A camera crane's hand brakes each press a friction tip against a stainless steel face that slides past it: a 3 mm disc, a 3 mm sector or a 40 mm drum. The tip sits in the end of an M16 screw, in a bore 12 mm across and 8 mm deep, and turns with the screw as it is tightened. The hardest-worked brake presses with 1.5 kN and must also give a smooth, light drag. Rain and dust reach it. Each crane has three, so 450 are needed a year.

The tip must rub on stainless steel without scoring it, and carry 1.5 kN on a very small face. I turn it from phenolic laminate rod. At 11.9 mm across it leaves 0.1 mm in the screw's bore for adhesive.

It is 10 mm long: 8 mm fill the bore and 2 mm stand out to wear before the screw's steel rim reaches the disc. A 0.5 mm chamfer at each end leads it into the bore and keeps the rubbing edge from chipping. The face left is 10.9 mm across, so on the flat disc or sector the pressure is 1,500 / 93 = 16 N/mm², which the laminate carries easily. On the round drum the flat tip touches only along a line. With a modulus of about 7,000 N/mm² for the laminate, 1.5 kN would peak there at about 130 N/mm², too near its crushing strength to rule out a dent. The drum's brake needs less, as it only has to hold the crane's telescope, which the counterweight balances; 500 N peaks at about 75 N/mm². But nothing limits the force, and a hand on the lever can easily give 1.5 kN. The tip may then be dented, which costs it little of its 2 mm: a dent 0.02 mm deep turns the line into a band 1.8 mm wide, which carries 1.5 kN at 1,500 / (1.8 × 10.9) = 76 N/mm². With both ends alike, it can't be fitted the wrong way round.

CAD program (FreeCAD, mm):

```python
"""Brake tip."""

import FreeCAD as App
import Part
from FreeCAD import Vector

SLIP = 0.1
LEAD = 0.5
TIP_D = 12
TIP_OUT = 2
TIP_IN = 8


def turned(points):
    """Revolves a profile of (radius, height) about the z axis."""
    corners = [Vector(radius, 0, height) for radius, height in points]
    face = Part.Face(Part.makePolygon(corners + corners[:1]))
    return face.revolve(Vector(0, 0, 0), Vector(0, 0, 1), 360)


def make_brake_tip():
    """Bonded into a brake screw."""
    r = (TIP_D - SLIP) / 2
    return turned([
        (0, -TIP_OUT),
        (r - LEAD, -TIP_OUT),
        (r, -TIP_OUT + LEAD),
        (r, TIP_IN - LEAD),
        (r - LEAD, TIP_IN),
        (0, TIP_IN),
    ])


result = make_brake_tip()
Part.show(result)
```
